- Drives one track of a robot: a gear turns it, and it turns the belt pulley.
- Along the axis, from the inboard face of the inner bearing:
  - gear, −13 to 0 mm, with a hexagon bore 10.08 mm across flats;
  - bearing, bore 12, 0 to 6 mm;
  - pulley with its bosses, 6 to 72 mm, bore 12.03, with a 4 mm keyway;
  - bearing, bore 12, 72 to 78 mm.
- A washer inboard and a cap outboard must clamp this stack from its ends, with an M4 and an M6 screw.
- Torque: 17 N m when the track slips, and 60 N m if it jams with the motors stalled.
- Frequent reversing and shocks.
- Quantity: two a year.

The hexagon is the weakest section. At 10 mm across flats, 17 N m gives 17 000 / (0.188 x 10³) = 90 MPa in shear, and a jam at 60 N m gives about 320. Plain carbon steel would twist there; quenched and tempered 42CrMo4 holds it.

The shaft is turned to 12 mm throughout, so both bearings and the pulley slide on from the ends, and the hexagon is milled over the first 13 mm. The length is 90.4 mm, 0.3 short of the stack at each end, so that washer and cap press on the gear and the bearing and not on the shaft.

A 40 mm keyseat, 2.5 deep, sits in the middle of the pulley. At slip the key carries 17 N m / 6 mm = 2.8 kN, about 52 MPa on the pulley's side. The M6 thread is 14 mm deep, and its drilled hole stops 1.7 mm short of the keyseat.

The model, in OpenSCAD:

```openscad
// Drive shaft, along Z: z = 0 is its inboard end, 12.7 mm inboard of the inner bearing's inboard face.

$fn = 96;
eps = 0.01;

PITCH = [[3, 0.5], [4, 0.7], [5, 0.8], [6, 1.0], [8, 1.25]];  // ISO coarse threads
LEAD_IN = 0.4;
RAIL_OUT = 264;  // from the robot's middle to the inboard face of the inner bearing
PLATE_T = 8;
TRACK_GAP = 62;
GAP_IN = RAIL_OUT + PLATE_T;
GAP_OUT = GAP_IN + TRACK_GAP;
PLATE_OUT = GAP_OUT + PLATE_T;
TRACK_X = GAP_IN + TRACK_GAP / 2;
GEAR_W = 10;
GEAR_BOSS = 3;
SHAFT_D = 12;
KEYS = [[2, 1.2], [4, 2.5]];  // DIN 6885: width, depth in the shaft
SHAFT_START = RAIL_OUT - GEAR_BOSS - GEAR_W + 0.3;
SHAFT_LENGTH = PLATE_OUT - 0.3 - SHAFT_START;
PULLEY_KEY = 40;  // length
PULLEY_KEY_Z = TRACK_X - SHAFT_START;  // middle
HEX = 10;
HEX_LENGTH = GEAR_W + GEAR_BOSS;

// A hole down from z = 0.
module drill(d, depth)
    translate([0, 0, -depth])
        cylinder(d = d, h = depth + eps);

// A blind thread, drilled three pitches deeper.
module tap(d, depth) {
    pitch = lookup(d, PITCH);
    drill(d, depth);
    drill(d - pitch, depth + 3 * pitch);
}

// A round bar with both ends chamfered.
module bar(d, length, edge = LEAD_IN)
    rotate_extrude()
        polygon([
            [0, 0],
            [d / 2 - edge, 0],
            [d / 2, edge],
            [d / 2, length - edge],
            [d / 2 - edge, length],
            [0, length]
        ]);

module hexagon(flats)
    circle(r = flats / 2 / cos(30), $fn = 6);

// A DIN 6885 seat on the +X side of a shaft.
module keyseat(width, length, d, z)
    translate([d / 2 - lookup(width, KEYS), 0, z])
        hull()
            for (end = [-1, 1])
                translate([0, 0, end * (length - width) / 2])
                    rotate([0, 90, 0])
                        cylinder(d = width, h = width);

difference() {
    bar(SHAFT_D, SHAFT_LENGTH);

    translate([0, 0, -eps])
        linear_extrude(HEX_LENGTH + eps)
            difference() {
                circle(SHAFT_D);
                hexagon(HEX);
            }

    rotate([180, 0, 0])
        tap(4, 10);
    translate([0, 0, SHAFT_LENGTH])
        tap(6, 14);
    keyseat(4, PULLEY_KEY, SHAFT_D, PULLEY_KEY_Z);
}
```
